By moving 5.5 mm along a turret's shaft, this ring locks a rotating ring to a fixed one. Lengths count rearward from its tooth tips, in the locked position. The rotating ring's teeth span 90 to 110 mm diameter and the fixed ring's 115 to 140: 24 teeth, 20 degree flanks, 4 mm in mesh. The shaft is 40 mm. Three 14 mm guide pins on the rotating ring, at 33 mm radius, reach to 20.5 mm; between them three 20 mm springs push back at 5.5 mm. A cam ring bears on the back at 39 mm with 25.5 kN. It turns the ring through three 14 mm pins at 43 mm radius, which project 20 mm forward in polyurethane buffers 40 mm across and 16 long. An 8 mm proximity switch, 68.6 mm from the axis and at 16 mm, must tell locked from unlocked. The housing's bore is 140 mm. The lock carries 910 N m in oil. Quantity: 500 a year.

One set of teeth bridges both neighbours, so each gap is milled straight across the face, from 90 mm to the ring's outside at 136 mm, which clears the housing by 2 mm. Inside the teeth the face is sunk 5.5 mm, for cutter run-out and as the springs' seat.

I turn it from 31CrMoV9, mill the teeth, nitride and grind: the flanks need hardness with little distortion, because they position every tool.

The guide bores are 14.1 mm and blind. A 5 mm drilling from the outside meets each one near its end, since trapped oil would otherwise slow the stroke. Three pockets 40 mm wide and 20.8 mm deep in the back take the buffers and the pins' full 20 mm.

For the switch, a groove 3 mm deep runs from 8 to 15 mm. Locked, the middle of the switch faces the full diameter; 5.5 mm further back, it faces the groove.

The part in build123d (millimetres):

```python
"""Sliding ring. Its teeth bridge the fixed and the rotating ring; the cam ring turns it through the buffers in its back."""

from math import cos, pi, radians, sin, tan
from build123d import *

THIRDS = (0, 120, 240)
EDGE, LEAD_IN = 0.5, 25  # seals slide on over cones of 25 degrees
DOWN = (Align.CENTER, Align.CENTER, Align.MAX)
FLIP = Rot(X=180)


def polar(r, angle, about=(0, 0)):
    return about[0] + r * cos(radians(angle)), about[1] + r * sin(radians(angle))


def top(points, z=0):
    """Mouths of holes in a face that looks toward +Z."""
    return [Pos(x, y, z) for x, y in points]


def under(points, z=0):
    return [place * FLIP for place in top(points, z)]


def stepped(*steps, bore=False):
    """The (r, z) line of steps (diameter, z at its end), with its ends and shoulders chamfered.
    A third number is the height of a seal's lead-in, where a shaft's step ends or a bore's begins."""
    way, start, line = -1 if bore else 1, 0, []
    for k, (d, end, *lead) in enumerate(steps):
        first, last = (n in (-1, len(steps)) or way * (d - steps[n][0]) > 3 * EDGE for n in (k - 1, k + 1))
        cone = (lead[0], round(lead[0] / tan(radians(LEAD_IN)), 1)) if lead else (EDGE, EDGE)
        (r0, z0), (r1, z1) = [(EDGE, EDGE), cone][::way]
        line += [(d / 2 - way * r0, start), (d / 2, start + z0)] if first else [(d / 2, start)]
        line += [(d / 2, end - z1), (d / 2 - way * r1, end)] if last else [(d / 2, end)]
        start = end
    return line


BORE_D = 140
TEETH = 24
FLANK = 20
ADDENDUM = 2
DEDENDUM = 2.5
TEETH_D = 90
SHAFT_D = 40
RECESS = 5.5
SLIDER_D, SLIDER_L = 136, 39
SLIDER_OUT, SLIDER_IN = stepped((SLIDER_D, SLIDER_L)), stepped((TEETH_D, RECESS), (SHAFT_D, SLIDER_L), bore=True)
SWITCH_GROOVE = (SLIDER_D - 6, 8, 15)  # root diameter, from, to
GUIDE_PINS = [polar(33, a + 60) for a in THIRDS]
BUFFERS, BUFFER, BUFFER_PIN_OUT = [polar(43, a) for a in THIRDS], (13.5, 40, 16), 20  # bore, outside, length: they fill 77% of their pockets
BIG_PIN_D = 14
GUIDE_BORES = under(GUIDE_PINS, RECESS), BIG_PIN_D + 0.1, 18
GUIDE_VENTS = [Rot(Z=a + 60) * Pos(SLIDER_D / 2, 0, 22) * Rot(Y=90) for a in THIRDS], 5, 31  # let the oil out from behind the pins
BUFFER_POCKETS = top(BUFFERS, SLIDER_L), BUFFER[1], BUFFER_PIN_OUT + 0.8


def outline(corners):
    with BuildSketch() as sketch:
        Polygon(*[c[:2] for c in corners], align=None)
        for x, y, r in (c for c in corners if len(c) == 3):
            fillet(sketch.vertices().sort_by_distance((x, y, 0))[0], r)
    face = sketch.face()
    return face if face.normal_at().Z > 0 else -face


def drafted(corners, length, angle, end_radius=0):
    """An outline raised along Z, with sides that lean inward."""
    with BuildPart() as part:
        extrude(outline(corners), length)
        if angle:
            draft(part.faces().filter_by(Plane.XY, reverse=True), Plane.XY, angle)
        if end_radius:
            fillet(part.faces().sort_by(Axis.Z)[-1].edges(), end_radius)
    return part.part


def turned(outside, inside=None):
    with BuildPart() as part:
        with BuildSketch(Plane.XZ):
            Polygon(*outside, *reversed(inside or [(0, outside[0][1]), (0, outside[-1][1])]), align=None)
        revolve(axis=Axis.Z)
    return part.part


def tube(bore, d, length, z=0):
    return turned([(d / 2, z), (d / 2, z + length)], [(bore / 2, z), (bore / 2, z + length)])


def bored(mouths, d, depth):
    with Locations(*mouths):
        Cylinder(d / 2, depth, align=DOWN, mode=Mode.SUBTRACT)


def drilled(mouths, d, depth, point=140):
    drill = turned([(0, -depth - d / 2 / tan(radians(point / 2))), (d / 2, -depth), (d / 2, 0)], [(0, 0)])
    with Locations(*mouths):
        add(drill, mode=Mode.SUBTRACT)


def cut_face_teeth(tips, turn=0):
    """Each flank is a plane through a radius of the pitch plane, so all three rings match."""
    widen = ADDENDUM * tan(radians(FLANK))
    half = [(r, r * tan(pi / 2 / TEETH) + widen) for r in (TEETH_D / 2 - 4, BORE_D / 2 + 4)]
    gap = drafted(half + [(x, -y) for x, y in reversed(half)], ADDENDUM + DEDENDUM, FLANK)
    with Locations(tips * FLIP), PolarLocations(0, TEETH, turn):
        add(gap, mode=Mode.SUBTRACT)


def cut_groove(root, start, end):
    add(tube(root, root + 20, end - start, start), mode=Mode.SUBTRACT)


with BuildPart() as part:
    add(turned(SLIDER_OUT, SLIDER_IN))
    cut_groove(*SWITCH_GROOVE)
    cut_face_teeth(FLIP, 180 / TEETH)
    drilled(*GUIDE_BORES)
    drilled(*GUIDE_VENTS, 118)
    bored(*BUFFER_POCKETS)

result = part.part
```
